The drum winds the rope of an 80 kg hoist and turns around a fixed reducer housing of up to 80 mm diameter.

- Rope: 5 mm steel, 120 mm pitch diameter, left-hand winding in one layer. Lift is 1450 mm; at least three turns stay on. Normal pull 840 N, peak 2.9 kN.
- From the plane where the rope leaves: a driving cover sits at -36 mm, with a 93.94 mm spigot and six M5 screws on a 104 mm circle. It is 136 mm across and clamps the rope's end, which comes onto the drum through a notch in its rim.
- At the other end, an 80 x 100 x 10 mm bearing slides on the housing, whose shoulder stands at +55 mm. Its outer ring turns with the drum; the reducer alone must fix the drum's axial position.
- 200 a year.

The lift needs 1450 / (π x 120) = 3.8 turns, and three must remain. Eleven turns at 6 mm pitch cover that, with spare groove at both ends of travel. The groove is 1.5 mm deep on a 115 mm root, which puts the rope's centre on 120 mm.

The 94 mm bore clears the reducer and centres the cover. That leaves 10.5 mm of wall under the groove. At peak pull the rope squeezes it with roughly 2900 / (6 x 10.5) = 46 MPa. The wall also has to hold the M5 threads in its end face.

The bearing's ring turns with the drum, so its seat is tight, 99.985 mm. It is 11 mm deep for a 10 mm bearing. With the outer ring against the drum's shoulder, the inner ring stands 1 mm clear of the housing's, so the reducer alone locates the drum. A 130 mm flange thickens the wall there and stops the rope.

Thick S355 tube saves boring out a solid bar. It is turned and blackened.

The model, in build123d:

```python
"""Drum."""

import math
from collections import namedtuple
from build123d import *

Z = Vector(0, 0, 1)
PITCH = {3: 0.5, 4: 0.7, 5: 0.8, 6: 1, 8: 1.25, 10: 1.5, 12: 1.75, 16: 2}  # ISO 261 coarse
EDGE = 0.5  # lead-in on turned pieces, whose profiles read: first z, then (diameter, up to z) for each step
Bore = namedtuple("Bore", "at along d depth kind blind pitch sink")


def bores(kind, d, depth, along, places, blind=False, pitch=None, sink=0):
    """Like holes that are drilled, reamed or tapped from their mouths at places."""
    return [Bore(Vector(p), along, d, depth, kind, blind, pitch or PITCH.get(d), sink) for p in places]


def ring(radius, count, z=0, first=0):
    turns = [math.radians(first + 360 * k / count) for k in range(count)]
    return [(radius * math.cos(a), radius * math.sin(a), z) for a in turns]


ROPE_D, DRUM_R, GROOVE_PITCH, GROOVE_TURNS, GROOVE_TIP, GROOVE_DEPTH = 5, 60, 6, 11, 2, 1.5
DRUM_FRONT, DRUM_REAR, DRUM_INSIDE = -36, 55, 94
GROOVE_ROOT = 2 * DRUM_R - ROPE_D
GROOVE_END = DRUM_FRONT + GROOVE_TURNS * GROOVE_PITCH
DRUM = (DRUM_FRONT, (GROOVE_ROOT + 2 * GROOVE_DEPTH, GROOVE_END), (GROOVE_ROOT - 1, GROOVE_END + 10), (130, DRUM_REAR))
BEARING_FLOAT = 1  # beside the bearing's inner ring, which slides, so the reducer alone locates the drum
DRUM_SEAT = DRUM_REAR - 10 - BEARING_FLOAT
DRUM_BORE = (DRUM_FRONT, (DRUM_INSIDE, DRUM_SEAT), (99.985, DRUM_REAR))  # M7 seat of a 6816 bearing, whose inner ring slides onto the reducer
DRUM_SCREW_R = 52
DRUM_HOLES = bores("tap", 5, 12, Z, ring(DRUM_SCREW_R, 6, DRUM_FRONT, 30), blind=True)
LOW = (Align.CENTER, Align.CENTER, Align.MIN)


def boss(d, height, at=(0, 0, 0), way=Z, mode=Mode.ADD):
    with Locations(Plane(at, z_dir=way)):
        Cylinder(d / 2, height, align=LOW, mode=mode)


def pocket(d, depth, at=(0, 0, 0), way=Z):
    boss(d, depth, at, way, Mode.SUBTRACT)


def pilot(hole):
    """Diameter and depth of the drill that starts a hole."""
    if hole.kind == "tap":
        return round(hole.d - hole.pitch, 1), hole.depth + 3 * hole.pitch
    return (round(hole.d - 0.2, 1), hole.depth + 1) if hole.kind == "ream" else (hole.d, hole.depth)


def drill(holes):
    for hole in holes:
        pocket(hole.d, hole.depth, hole.at, hole.along)
        if hole.blind:
            d, depth = pilot(hole) if hole.kind == "tap" else (hole.d, hole.depth)
            pocket(d, depth, hole.at, hole.along)
            with Locations(Plane(hole.at + hole.along * depth, z_dir=hole.along)):
                Cone(d / 2, 0, 0.3 * d, align=LOW, mode=Mode.SUBTRACT)
        if hole.sink:
            with Locations(Plane(hole.at, z_dir=hole.along)):
                Cone(hole.sink / 2, 0, hole.sink / 2, align=LOW, mode=Mode.SUBTRACT)


def stepped(profile, inside=False):
    """The (radius, z) corners of a turned profile; every outer corner has its lead-in, but a groove's edges stay sharp."""
    way = -1 if inside else 1
    radii, ends = [way * d / 2 for d, _ in profile[1:]], [profile[0], *(z for _, z in profile[1:])]
    filled = [-math.inf, *(min(max(radii[:k + 1]), max(radii[k:])) for k in range(len(radii))), -math.inf]
    points = []
    for k, r in enumerate(radii):
        low, high = ends[k], ends[k + 1]
        points += [(r - EDGE, low), (r, low + EDGE)] if r - filled[k] > EDGE else [(r, low)]
        points += [(r, high - EDGE), (r - EDGE, high)] if r - filled[k + 2] > EDGE else [(r, high)]
    return [(way * r, z) for r, z in points]


def half_section(outside, inside=None):
    with BuildSketch(Plane.XZ) as section:
        for profile, mode in ((outside, Mode.ADD), (inside, Mode.SUBTRACT)):
            if profile:
                points = stepped(profile, mode == Mode.SUBTRACT)
                Polygon((0, points[0][1]), *points, (0, points[-1][1]), align=None, mode=mode)
    return section.sketch


def groove_turn():
    root, flank = GROOVE_ROOT / 2, GROOVE_DEPTH + 0.1
    with BuildPart() as groove:
        with BuildLine():
            Helix(GROOVE_PITCH, GROOVE_PITCH, root, lefthand=True)
        with BuildSketch(Plane.XZ):
            Polygon((root, -GROOVE_TIP / 2), (root + flank, -GROOVE_TIP / 2 - flank), (root + flank, GROOVE_TIP / 2 + flank), (root, GROOVE_TIP / 2), align=None)
        sweep(is_frenet=True)
    return groove.part


turn = groove_turn()
with BuildPart() as drum:
    revolve(half_section(DRUM, DRUM_BORE), Axis.Z)
    for k in range(-1, GROOVE_TURNS + 1):
        with Locations((0, 0, DRUM_FRONT + (k - 0.5) * GROOVE_PITCH)):
            add(turn, mode=Mode.SUBTRACT)
    drill(DRUM_HOLES)

result = drum.part
```
